A drawer pull for a glass-faced nightstand consists of a hanging ring and the small mount described here, two to a cabinet and 6,000 a year. The ring is 5 mm wire bent to a mean radius of 17 mm. It is closed into the mount and must swing freely about a horizontal axis without its wire touching the glass when it hangs. Measured back from the glass's outer face, the mount passes an 11 mm round hole in the 3 mm pane, then a 7 mm square hole with 1.5 mm corner radii in a board from 3 to 15 mm, and must seat on a steel washer at 14 mm. An M4 screw comes from behind and ends at 5.9 mm. A foam washer, 14 mm across and 2 mm thick, lies on the glass and should be squeezed lightly. The pull is up to 150 N, and the glass may carry none of it. Hands touch it daily.

The load has to bypass the pane, so the mount is a block with a shank 15.5 mm long that seats on the steel washer. This holds the block 1.5 mm off the glass and squeezes the foam by 0.5 mm. The shank is 7 mm square, which stops it turning in the board, and it clears the glass hole by 2 mm at its flats and about 1.2 mm at its corners.

At 6,000 a year, die-cast zinc gives block and shank in one piece, with 1 degree of draft. It is then drilled, tapped and chromed. The M4 thread is 9.4 mm deep and takes 8.1 mm of screw.

The block is 12 mm square and 14 mm long, with 1 mm rounded edges, except for the rim towards the glass. Left sharp, that rim could scratch fingers that reach behind the block, so it is rounded by 0.3 mm before chroming. A 1 mm radius there would leave a flat only 10 mm wide, less than the 11 mm hole in the glass, and would press the foam poorly. The ring's curve needs 6.3 mm of height across the block's 12 mm width, so the cross hole is 6.5 mm. Its axis is 9.5 mm from the glass, which leaves 7 mm behind the hanging wire.

CAD program (FreeCAD, mm):

```python
"""Post: the ring's mount. z = 0 is the block's rear face, 1.5 mm in front of the glass's outer face, and z points away from the glass."""

import math

import FreeCAD as App
import Part
from FreeCAD import Vector

GLASS = 3
FRONT_T = 12
BOX_Y = GLASS + FRONT_T  # back of the board, behind the glass's outer face
POST_W, POST_L, POST_R, POST_DRAFT, PIVOT_Z, PIVOT_HOLE = 12, 14, 1, 1, 8, 6.5
POST_RIM = 0.3  # radius of the rim towards the glass
POST_THREAD, POST_BORE = (4, 9.4), (3.3, 15)  # M4
SHANK_W = 7
SHANK_R = 1.5
SHANK_ROOT = 0.4
POST_GAP = 1.5
WASHER = (4.3, 12, 1)
WASHER_T = WASHER[2]
SHANK_L = POST_GAP + BOX_Y - WASHER_T


def square(width, z):
    h = width / 2
    return Part.makePolygon(
        [Vector(x, y, z) for x, y in ((h, h), (-h, h), (-h, -h), (h, -h), (h, h))]
    )


def rounded_square(width, radius, z):
    c = width / 2 - radius
    centres = ((c, c), (-c, c), (-c, -c), (c, -c))
    arcs = [
        Part.makeCircle(radius, Vector(x, y, z), Vector(0, 0, 1), 90 * i, 90 * (i + 1))
        for i, (x, y) in enumerate(centres)
    ]
    edges = []
    for arc, following in zip(arcs, arcs[1:] + arcs[:1]):
        edges += [arc, Part.makeLine(arc.Vertexes[-1].Point, following.Vertexes[0].Point)]
    return Part.Wire(edges)


def post_casting():
    slope = math.tan(math.radians(POST_DRAFT))
    inset = POST_L * slope
    head = Part.makeLoft([square(POST_W, 0), square(POST_W - 2 * inset, POST_L)], True, True)
    head = head.makeFillet(POST_R, [e for e in head.Edges if e.CenterOfMass.z > 0.001])
    head = head.makeFillet(POST_RIM, [e for e in head.Edges if e.CenterOfMass.z < 0.001])

    inset = SHANK_L * slope
    tip = rounded_square(SHANK_W - 2 * inset, SHANK_R - inset, -SHANK_L)
    shank = Part.makeLoft([tip, rounded_square(SHANK_W, SHANK_R, 0)], True, True)

    casting = head.fuse(shank).removeSplitter()
    reach = (SHANK_W + POST_W) / 4  # between the shank and the rim of the post
    root = []
    for edge in casting.Edges:
        c = edge.CenterOfMass
        if abs(c.x) < reach and abs(c.y) < reach and abs(c.z) < 0.1:
            root.append(edge)
    return casting.makeFillet(SHANK_ROOT, root)


post = post_casting()
for d, depth in (POST_BORE, POST_THREAD):
    post = post.cut(Part.makeCylinder(d / 2, depth, Vector(0, 0, -SHANK_L)))
post = post.cut(
    Part.makeCylinder(PIVOT_HOLE / 2, 2 * POST_W, Vector(-POST_W, 0, PIVOT_Z), Vector(1, 0, 0))
)

result = post
Part.show(result)
```
